The rod of a small clamping cylinder on a robot welding gun leaves through this end cap. A bronze bush guides and seals the rod. The bush is 28.08 mm outside and 23 mm long, and its last 2 mm, on the pressure side, is a collar 32 mm across. The bush must stay put under air and side load from the rod.

The cap closes a tube of 76 mm bore and 88 mm outside, and is drawn onto it by four M6 socket screws on a 95 mm circle at 45°. Their heads bear on the cap's outer face. An M10 × 1 taper air fitting enters from the side, at 180°. The air is at 5.5 bar, with peaks of 6.9. Yearly need: 300.

The rod must run true to the tube, so the spigot and the bush's bore are turned in one chucking, from a 6061-T6 billet. The bore is 28 mm for a press fit of 0.08 mm. It opens to 32.5 mm over the last 2 mm on the inside, so that air pushes the bush's collar against a shoulder and cannot drive it out.

A 17 mm flange and a 6 mm spigot give the 23 mm that the bush needs. The spigot is 75.9 mm across, with a groove for a 2 mm O-ring. The flange is 108 mm across and has four plain 6.6 mm holes for the screws.

The air port is drilled inward to 26 mm from the axis. About 9 mm of metal remains between its point and the bush, so the press fit stays evenly backed. A 5 mm hole, 29 mm from the axis, leads from it into the tube.

The part in CadQuery (millimetres):

```python
"""Lock front cap."""

from math import radians, tan
import cadquery as cq

PORT_D, PORT_PITCH, PORT_THREAD = 10, 1, 6
DRILL_POINT = 0.5 / tan(radians(59))

LOCK_D = 108
LOCK_BORE = 76
LOCK_CAP_T = 17
LOCK_SPIGOT = 6
LOCK_TIE_R, LOCK_PORT_AT = 47.5, 9
LOCK_BUSH_D, LOCK_BUSH_LENGTH = 28, LOCK_CAP_T + LOCK_SPIGOT  # the bush guides the rod and holds its seal
LOCK_COLLAR_D, LOCK_COLLAR_Z = 32, LOCK_BUSH_LENGTH - 2  # its collar lies inside, so that the air seats it
EDGE = 0.5

cap_r = LOCK_D / 2
spigot_r = (LOCK_BORE - 0.1) / 2
groove_r = (LOCK_BORE - 3.2) / 2
bush_r = LOCK_BUSH_D / 2
collar_r = (LOCK_COLLAR_D + 0.5) / 2


def half_section():
    """The profile that the cap is revolved from; grooves keep sharp edges."""
    outside = [
        (cap_r - EDGE, 0),
        (cap_r, EDGE),
        (cap_r, LOCK_CAP_T - EDGE),
        (cap_r - EDGE, LOCK_CAP_T),
        (spigot_r, LOCK_CAP_T),
        (spigot_r, LOCK_CAP_T + 1.6),
        (groove_r, LOCK_CAP_T + 1.6),
        (groove_r, LOCK_CAP_T + 4.3),
        (spigot_r, LOCK_CAP_T + 4.3),
        (spigot_r, LOCK_BUSH_LENGTH - EDGE),
        (spigot_r - EDGE, LOCK_BUSH_LENGTH),
    ]
    inside = [
        (collar_r + EDGE, LOCK_BUSH_LENGTH),
        (collar_r, LOCK_BUSH_LENGTH - EDGE),
        (collar_r, LOCK_COLLAR_Z),
        (bush_r + EDGE, LOCK_COLLAR_Z),
        (bush_r, LOCK_COLLAR_Z - EDGE),
        (bush_r, EDGE),
        (bush_r + EDGE, 0),
    ]
    return cq.Workplane("XZ").polyline(outside + inside).close()


def hole_shape(at, along, d, depth, thread=None):
    """A drilled hole with its point; thread is the diameter and depth of the threaded mouth."""
    mouth = [(thread[0] / 2, -1), (thread[0] / 2, thread[1]), (d / 2, thread[1])] if thread else [(d / 2, -1)]
    hole = (
        cq.Workplane("XZ")
        .polyline([(0, -1), *mouth, (d / 2, depth), (0, depth + d * DRILL_POINT)])
        .close()
        .revolve(360, (0, 0), (0, 1))
    )
    return cq.Workplane(obj=hole.val().moved(cq.Location(cq.Plane(origin=at, normal=along))))


port = hole_shape((-LOCK_D / 2, 0, LOCK_PORT_AT), (1, 0, 0), PORT_D - PORT_PITCH, 28, (PORT_D, PORT_THREAD + 1.5))
port_outlet = hole_shape((-29, 0, LOCK_CAP_T + LOCK_SPIGOT), (0, 0, -1), 5, 14)
tie_holes = (
    cq.Workplane("XY", origin=(0, 0, -1))
    .polarArray(LOCK_TIE_R, 45, 360, 4)
    .circle(6.6 / 2)
    .extrude(LOCK_CAP_T + 3)
)

result = (
    half_section()
    .revolve(360, (0, 0), (0, 1))
    .cut(port)
    .cut(port_outlet)
    .cut(tie_holes)
)
```
